At the end of a fast packing robot, this part carries the suction cups that lift eight cartons at once. The datum is the centre of the tool flange above it.

- Flange: 63 mm across, with a 31.5 mm spigot 5 mm long, four M6 screws from above on a 50 mm circle at 45°, and a 6 mm dowel at (0, 25).
- Eight cups with M12 threaded stems at x = ±37 and ±111, y = ±69 mm.
- An air manifold on top, held by M5 screws at (-116, -10) and (-48, 10).
- A vacuum ejector on top, held by M5 screws at (49, 0) and (123, 0).
- Carry 100 N shared by the cups. Every gram counts against the robot's 10 kg.
- 30 a year.

Low mass and true cup positions matter more than strength here, as 100 N over eight cups stresses a plate by only a few MPa. I choose 6061-T6 at 9.53 mm, thick enough for more than five turns of each M12 stem thread. The outline is laser-cut. The spigot bore, dowel hole and threads are then cut on the mill in one set-up, so that the cups stand true to the flange.

The plate is 256 x 172 mm, which puts its edge 17 mm beyond the outer cup centres both ways. Four windows of 76 x 26 mm lie between the cup rows and the middle. They remove about 0.2 kg and leave roughly 0.9 kg. The middle strip stays whole for the manifold and the ejector. The ejector's outer thread has only 2.5 mm of metal beyond it, the thinnest place on the plate.

The model, in CadQuery:

```python
"""Cup plate, about the flange's axis. Its underside is z = 0, and the flange sits on its top, z = 9.53."""

import cadquery as cq

PLATE_10 = 9.53
LEAD_IN = 0.5  # chamfer at the mouth of the spigot bore
SIDES = (-1, 1)
TOOL_CIRCLE, TOOL_PILOT, TOOL_DOWEL = 50, 31.5, 6  # ISO 9409-1-50-4-M6
BOX, BOXES = (74, 138, 120), (4, 2)  # one layer of goods
CUP_SPOTS = [((i - 1.5) * BOX[0], s * BOX[1] / 2) for i in range(BOXES[0]) for s in SIDES]
CUP_PLATE, CUP_WINDOW = (256, 172), (76, 26)
MANIFOLD_X = -82
MANIFOLD_PITCH = 68
EJECTOR_X = 86
EJECTOR_PITCH = 74

TOOL_DOWEL_AT = (0, TOOL_CIRCLE / 2)
MANIFOLD_SCREWS = [(MANIFOLD_X + s * MANIFOLD_PITCH / 2, s * 10) for s in SIDES]
EJECTOR_SCREWS = [(EJECTOR_X + s * EJECTOR_PITCH / 2, 0) for s in SIDES]

windows = (
    cq.Workplane("XY")
    .rarray(2 * 78, 2 * 36, 2, 2)
    .rect(*CUP_WINDOW)
    .extrude(PLATE_10)
    .edges("|Z")
    .fillet(9)
)

result = (
    cq.Workplane("XY")
    .rect(*CUP_PLATE)
    .extrude(PLATE_10)
    .edges("|Z")
    .fillet(14)
    .cut(windows)
    .faces(">Z")
    .workplane(origin=(0, 0, 0))
    .cskHole(TOOL_PILOT, TOOL_PILOT + 2 * LEAD_IN, 90)
    .polarArray(TOOL_CIRCLE / 2, 45, 360, 4)
    .hole(6)
    .pushPoints([TOOL_DOWEL_AT])
    .hole(TOOL_DOWEL - 0.02)
    .pushPoints(CUP_SPOTS)
    .hole(12)
    .pushPoints(MANIFOLD_SCREWS + EJECTOR_SCREWS)
    .hole(5)
)
```
